The electronics in a drone's nose breathe through two openings in the hood, each covered by a water-repellent membrane. A guard is wanted over each membrane against fingers, straw and the jet of a washing hose. It must also press the membrane's foam frame down, since that makes the seal.

From the opening's centre: the opening is 64 x 10 in a flat face. The membrane's frame is 70 x 20 with an ear at each end, 1 mm thick, to be squeezed to 0.7. Pilot holes for 2.9 tapping screws are at ±40 on the long axis.

It sits in full sun. Left and right should be the same piece. Yearly need: 60,000.

ASA stands years of sun without going brittle. The guard is one moulding, a plate 2.5 thick with a roof over the opening.

Its outline follows the foam frame, 70 x 20 with an 8 mm wide ear round each screw, so that it covers the whole frame. Each ear has a 3.2 mm hole for its screw.

A flat plate with slots would be the simplest thing to mould, but it fails against the jet and as a seal. Nine slots, 3.6 wide and 15 long, leave about half of the opening free, and a jet aimed square at the guard strikes the membrane over that half. So there is one 64 x 10 hole under a closed roof 2 thick, on two walls 2 thick and 8 high along the hole's long sides. The roof is no longer than the hole and open at both ends, and its sides lean by 1 to 2 degrees, so it still moulds with a straight pull. Two bars 1.5 wide across each end leave gaps of about 2.3 against fingers and straw, and 109 mm² in all for air. They stand on the plate and tie its ends to the roof. Nothing is handed, so one mould with straight pull serves both sides.

The roof also gives the stiffness for the seal. The slotted plate would be too limp: soft closed-cell foam squeezed by 0.3 pushes back with about 0.03 MPa, or 0.17 N/mm along the two rims of 2.84 beside the slots. With I = 2 x 2.84 x 2.5³ / 12 = 7.4 mm⁴ and E = 2200 MPa, they would bow 5 x 0.17 x 80⁴ / (384 x 2200 x 7.4) = 5.6 mm between the screws, so the foam would hardly be squeezed in the middle. With roof and walls the section has an I of about 1500 mm⁴, and bows only 0.05 even with the full 5 of foam pressed on each side. The flat ends between roof and screws are 8 long, with an I of 8 x 2.5³ / 12 = 10.4 mm⁴ at the ears. Under 12 N at each screw they give by up to 12 x 8³ / (3 x 2200 x 10.4) = 0.09 more, so at least 0.16 of the 0.3 squeeze is left in the middle.

Under each screw hole a collar 5.5 across and 0.7 high sets the squeeze; without it the screws would crush the foam's ears. The collars pass through the ears, so the membrane's designer is asked for 6 mm holes there. A jet at a slant still gets in at the ends: at 45 degrees it can strike the membrane up to 11 from each. Whether the membrane stands that is still to be tried; if not, the ends need baffles, which take side cores in the mould.

The model, in FreeCAD:

```python
"""Vent grille."""

import math

import FreeCAD as App
import Part
from FreeCAD import Vector

TAPPING_CLEAR = 3.2
WALL = 2.5
VENT_SIZE = (70, 20)
VENT_SCREW = 40
VENT_OPENING = (64, 10)
ROOF_T, ROOF_RISE = 2, 8  # the two walls are as thick as the roof, and rise so far above the plate
BAR, BAR_PITCH = (2, 1.7), 3.75  # how far the bars stand out from the hole's ends, and their width at the foot
MEMBRANE_SET, COLLAR_D = 0.7, 5.5  # the collars stop the screws when the foam is squeezed to this


def tapered_block(length, width, height, taper):
    """Block centred on the z axis, standing on z = 0, whose four sides lean inwards by taper degrees."""
    x, y = length / 2, width / 2
    inset = height * math.tan(math.radians(taper))
    block = Part.makeWedge(-x, 0, -y, -y + inset, -x + inset,
                           x, height, y, y - inset, x - inset)
    block.rotate(Vector(0, 0, 0), Vector(1, 0, 0), 90)  # a wedge narrows along y
    return block


# plate with its two screw lugs
plate = Part.makeBox(VENT_SIZE[0], VENT_SIZE[1], WALL, Vector(-VENT_SIZE[0] / 2, -VENT_SIZE[1] / 2, 0))
corners = [e for e in plate.Edges if abs(e.BoundBox.ZLength - WALL) < 0.01]
plate = plate.makeFillet(3, corners)

r = 8 / 2
slot = Part.Wire([
    Part.LineSegment(Vector(-VENT_SCREW, -r, 0), Vector(VENT_SCREW, -r, 0)).toShape(),
    Part.Arc(Vector(VENT_SCREW, -r, 0), Vector(VENT_SCREW + r, 0, 0), Vector(VENT_SCREW, r, 0)).toShape(),
    Part.LineSegment(Vector(VENT_SCREW, r, 0), Vector(-VENT_SCREW, r, 0)).toShape(),
    Part.Arc(Vector(-VENT_SCREW, r, 0), Vector(-VENT_SCREW - r, 0, 0), Vector(-VENT_SCREW, -r, 0)).toShape(),
])
plate = plate.fuse(Part.Face(slot).extrude(Vector(0, 0, WALL))).removeSplitter()
for x in (-VENT_SCREW, VENT_SCREW):
    plate = plate.cut(Part.makeCylinder(TAPPING_CLEAR / 2, WALL, Vector(x, 0, 0)))

# roof and walls, still solid
top = WALL + ROOF_RISE + ROOF_T
roof = tapered_block(VENT_OPENING[0], VENT_OPENING[1] + 2 * ROOF_T, top, 2)
body = plate.fuse(roof).removeSplitter()

# bars; the hole leaves only their ends
for y in (-BAR_PITCH / 2, BAR_PITCH / 2):
    bar = tapered_block(VENT_OPENING[0] + 2 * BAR[0], BAR[1], top, 1)
    bar.translate(Vector(0, y, 0))
    body = body.fuse(bar).removeSplitter()

# the hole, up to the roof; it leans less than the roof, whose ends so stay open
body = body.cut(tapered_block(VENT_OPENING[0], VENT_OPENING[1], WALL + ROOF_RISE, 1)).removeSplitter()

# collars
for x in (-VENT_SCREW, VENT_SCREW):
    base = Vector(x, 0, -MEMBRANE_SET)
    collar = Part.makeCylinder(COLLAR_D / 2, MEMBRANE_SET, base)
    collar = collar.cut(Part.makeCylinder(TAPPING_CLEAR / 2, MEMBRANE_SET, base))
    body = body.fuse(collar)

result = body
Part.show(result)
```
